A drone's landing lamp has a clear plastic window that lies on sealant on its housing. We need the outer frame that presses this window down evenly and leaves only the lights showing.

The housing's face is 80 x 44 mm with 6 mm corners. Take its centre as the datum. Two M3 threads lie on the long axis, 36.5 mm to each side. Their screws pass through this part and the 2 mm window.

Eight lenses, each 10 mm across, are bonded behind the window. They stand in two rows, 8.5 mm above and below the centre, at 8 and 24 mm to each side. Each throws a 40 degree cone. The lamp faces forward into rain, spray and dust, and is wiped by hand. 3000 a year.

Only two screws hold the window, so the frame has to carry their force across the face. A flat plate does that, and it needs no tool at this volume. I cut it by laser from 1.5 mm 5052 aluminium and anodise it black against glare and spray.

Its outline repeats the housing's, 80 x 44 mm with 6 mm corners, so no edge of the window is left bare to catch a cloth. The screw holes are 3.4 mm.

The eight light holes are 10 mm, the same as the lenses. That leaves 6 mm of metal between neighbours in a row and 7 mm between the rows, which keeps the plate stiff. The cost is a little light: its edge runs at 12.5 degrees in the polycarbonate window and at 20 in the air of the hole, so the cone has widened by 2 x tan 12.5 + 1.5 x tan 20 = 1.0 mm on each side when it leaves the plate, so the holes trim its edge. The thin sheet keeps that loss small.

The model, in CadQuery:

```python
"""Lamp mask."""

import cadquery as cq

LAMP_SIZE = (80, 44)
LEDS = [(x, y) for y in (-8.5, 8.5) for x in (-24, -8, 8, 24)]
LAMP_SCREWS = [(-36.5, 0), (36.5, 0)]

result = (
    cq.Workplane("XY")
    .rect(*LAMP_SIZE)
    .extrude(1.5)
    .edges("|Z")
    .fillet(6)
    .cut(cq.Workplane("XY").pushPoints(LAMP_SCREWS).circle(3.4 / 2).extrude(1.5))
    .cut(cq.Workplane("XY").pushPoints(LEDS).circle(10 / 2).extrude(1.5))
)
```
